- Fixed on a transformer's terminal stem, it pulls up inside a porcelain insulator and keeps the stem from turning under a spanner.
- Stem: brass, plain Ø12 at this place.
- Datum: the floor of the porcelain's square pocket, which faces down. The pocket is 10 deep and fires to between 20.9 and 22.1 across, with 2 mm corners.
- A soft washer, 2 thick, lies between floor and collar.
- In three of the seven places the collar must first pass up a round bore, at least 29 wide.
- In the other four, a Ø24 washer bears on its underside and must stay clear of the porcelain.
- Torque: 15 Nm.
- Works in oil; 3,500 a year.

The smallest pocket, 20.9, sets the collar at 20 square. In the largest, 22.1, it turns by about 8° and then locks. Each corner then presses with 15,000/(4 × 6.8), about 550 N.

The 2 mm corner radii follow the pocket's and bring the diagonal down to 26.6, so the collar passes the 29 mm bore.

Brass bar is sawn to length and drilled 12.1, which leaves a narrow gap for silver brazing to the stem. Both are tinned afterwards.

The 12 mm height does two jobs. Eight millimetres sit in the pocket, and four stand out below, so the wide washer never touches porcelain. It also gives the brazed joint 452 mm², so 15 Nm shears it at only 5.5 MPa.

The model, in CadQuery:

```python
"""Stem collar. Silver-brazed on its stem; it draws up into the porcelain's square pocket, and holds the stem against a spanner.
z = 0 is its underside, 14 below the pocket's floor."""

import cadquery as cq

STEM_COLLAR_W, STEM_COLLAR_R, STEM_COLLAR_BORE, STEM_COLLAR_H = 20, 2, 12.1, 12


def square_block(width, height):
    return (
        cq.Workplane("XY")
        .rect(width, width)
        .extrude(height)
        .edges("|Z")
        .fillet(STEM_COLLAR_R)
    )


collar = (
    square_block(STEM_COLLAR_W, STEM_COLLAR_H)
    .faces(">Z")
    .workplane(origin=(0, 0, 0))
    .hole(STEM_COLLAR_BORE)
)

result = collar
```
